Subject: dark surround for the 27 inch picture on the robot.

The glass is 345 × 601 mm with square corners. It stands 3 mm in front of the monitor's steel frame, which is 370 × 628 mm and shares its centre. Around everything runs a plastic housing whose mouth is about 391 × 646 mm, also centred, with corners of roughly 10 mm radius at the foot and 4 mm at the top. Your part covers all that shows between glass and housing, with its face level with the glass and no visible fixings.

Expect swings of 10 °C either way from the day of assembly, fingerprints, and cleaning with a damp cloth. It carries nothing. We build 150 robots a year with one each.

A flat, glossy frame next to glass is best in dark acrylic: the sheet already has the finish, and a laser leaves clean edges without any tool.

The outline is 390 × 644.3 mm, with corners of 10 mm radius at the foot and 4 mm at the top, which leaves 0.65 mm at the sides and about 1 mm at the ends. The window is 345.6 × 601.6 mm with square corners, 0.3 mm clear of the glass all round.

The top corners are tighter because the housing's are only 4 mm in radius there. At 10 mm, like the two at the foot, they would leave a gap of about 3.6 mm across each, through which one sees into the housing. At 4 mm that gap is about 1.2 mm.

The gaps round the glass and round the sheet have to take movement. Acrylic grows about 58 millionths per degree more than the steel behind it, so over 601 mm and 10 °C that is 0.35 mm, or 0.17 mm at each end. It stays clear of the glass.

Hard glue would fight that movement. I use foam tape 1 mm thick, which shears with it and hides the fixing. The sheet is therefore 2 mm: with the tape it fills the 3 mm step, and the face comes level with the glass.

The model, in CadQuery:

```python
"""Lower bezel. y runs up the picture and is 0 at the housing's top edge, so the glass has its centre at y = -326; the face is at z = 0."""

import cadquery as cq

LOWER_L = 652
BEZEL_W, BEZEL_T, BEZEL_R, RIM = 390, 3, 10, 3.7  # a bezel's thickness counts its tape
TOP_R = 4  # the top corners follow the housing's, which are tighter there
TAPE_T = 1
LOWER_LIT, LOWER_MID = (345, 601), -LOWER_L / 2
low = RIM - LOWER_L
high = -RIM - 0.3
lit = LOWER_LIT
middle = LOWER_MID
thickness = BEZEL_T - TAPE_T

frame = (
    cq.Workplane("XY")
    .center(0, (low + high) / 2)
    .rect(BEZEL_W, high - low)
    .extrude(-thickness)
    .edges("|Z and <Y")
    .fillet(BEZEL_R)
    .edges("|Z and >Y")
    .fillet(TOP_R)
)
window = (
    cq.Workplane("XY")
    .center(0, middle)
    .rect(lit[0] + 0.6, lit[1] + 0.6)
    .extrude(-thickness)
)

result = frame.cut(window)
```
